This wheel takes the drive from a nine-tooth pinion at 4:1 in a servo's gear train and hands up to 1.26 N m, in both directions, to a second pinion fixed at its centre. With the wheel's axis as datum, the driving pinion (module 0.4, 20°, profile shift +0.5, tip diameter 4.7 mm) lies 9.0 mm to one side, and an output shaft with a 7.0 mm hub lies 11.0 mm to the other. The centre pinion has 11 teeth of module 0.5, shifted +0.5; over its last 3.0 mm they are topped to 5.92 mm, with a 0.2 mm bevel at the end. Between the parts above and below there are 3.3 mm, mass counts, the gears run in grease, and 2,000 wheels are needed a year.

Ratio and centres settle the teeth: 36 of module 0.4, shifted in by 0.5 to match the driving pinion. The 14.7 mm tip diameter passes the output hub with 0.15 mm to spare.

The face is 3.0 mm, the full length of the topped teeth. At peak the rim carries 1,260 / 7.2 = 175 N, so the wheel is hobbed from 16MnCr5, case-hardened and ground flat.

The centre hole is broached to the pinion's own tooth form, 5.9 mm over the tips and 0.01 mm tight across each tooth. The flanks therefore carry the torque. A 120° countersink, 6.1 mm wide, leads the pinion in from one side.

Eight 1.8 mm holes on a 4.6 mm radius take out 0.5 g. They leave 1.0 mm to the tooth roots and 0.75 mm to the broached hole.

The model, in build123d:

```python
"""Third wheel."""

import math
from collections import namedtuple
from build123d import *

SMALL_LEAD_IN = 0.2
Gear = namedtuple("Gear", "teeth module shift tip_d face backlash")
PRESSURE_ANGLE = 20
THIRD_WHEEL = Gear(36, 0.4, -0.5, 14.7, 3.0, 0.01)
THIRD_PINION = Gear(11, 0.5, 0.5, 6.9, 8.0, 0.01)
THIRD_SEAT_D = 5.9
ROOT_FILLET = 0.3                              # in modules
FLANK_PRESS, SEAT_MOUTH_ANGLE = 0.01, 120      # of a broached seat
WHEEL_HOLES, WHEEL_HOLE_D, WHEEL_RADIUS = 8, 1.8, 4.6   # lighten the third wheel


def polar(radius, angle, y=0.0):
    return radius * math.cos(math.radians(angle)), y + radius * math.sin(math.radians(angle))


def gear_outline(gear, tip_d=None, thinner=0.0):
    """Involute teeth with rounded roots, one of them on +X."""
    pitch, angle = gear.module * gear.teeth / 2, math.radians(PRESSURE_ANGLE)
    base, root, tip = pitch * math.cos(angle), pitch + gear.module * (gear.shift - 1.25), (tip_d or gear.tip_d) / 2
    thickness = gear.module * (math.pi / 2 + 2 * gear.shift * math.tan(angle)) - gear.backlash - thinner
    blend = ROOT_FILLET * gear.module
    start = max(base, root + blend)

    def point(r, side, flare=0.0):
        roll = math.acos(base / max(r, start))
        half = thickness / 2 / pitch + math.tan(angle) - angle - math.tan(roll) + roll + flare / r
        return r * math.cos(half), side * r * math.sin(half)

    with BuildSketch() as tooth:
        with BuildLine():
            for side in (-1, 1):
                ThreePointArc(*[point(r, side) for r in (start, (start + tip) / 2, tip)])
                if start > root + blend:
                    Line(point(start, side), point(root + blend, side))
                ThreePointArc(point(root + blend, side), point(root + 0.3 * blend, side, 0.28 * blend), point(root, side, 0.9 * blend))
            ThreePointArc(point(tip, -1), (tip, 0), point(tip, 1))
            Polyline(point(root, 1, 0.9 * blend), (0.8 * root, 0), point(root, -1, 0.9 * blend))
        make_face()
    with BuildSketch() as s:
        Circle(root)
        with PolarLocations(0, gear.teeth):
            add(tooth.sketch)
    return s.sketch


def seat_outline(pinion, seat_d):
    """The broached hole that takes a pinion's topped teeth."""
    return gear_outline(pinion, seat_d, FLANK_PRESS)


def turned(*points):
    """A half section through (diameter, z) points, to revolve about Z."""
    with BuildSketch(Plane.XZ) as s:
        Polygon(*[(d / 2, z) for d, z in points], align=None)
    return s.sketch


def drill_point(d, angle=140):
    return d / 2 / math.tan(math.radians(angle / 2))


def seat_mouth(seat_d, z):
    """The countersink that leads a pinion into its seat."""
    d = seat_d + SMALL_LEAD_IN
    return turned((0, z - drill_point(d, SEAT_MOUTH_ANGLE)), (d, z), (0, z))


WHEEL_SPOTS = [polar(WHEEL_RADIUS, k * 360 / WHEEL_HOLES) for k in range(WHEEL_HOLES)]


def wheel(gear, mate, seat_d):
    with BuildPart() as p:
        extrude(gear_outline(gear), gear.face)
        extrude(seat_outline(mate, seat_d), gear.face, mode=Mode.SUBTRACT)
        revolve(seat_mouth(seat_d, gear.face), Axis.Z, mode=Mode.SUBTRACT)
    return p.part


with BuildPart() as p:
    add(wheel(THIRD_WHEEL, THIRD_PINION, THIRD_SEAT_D))
    with Locations(*WHEEL_SPOTS):
        Hole(WHEEL_HOLE_D / 2)

result = p.part
```
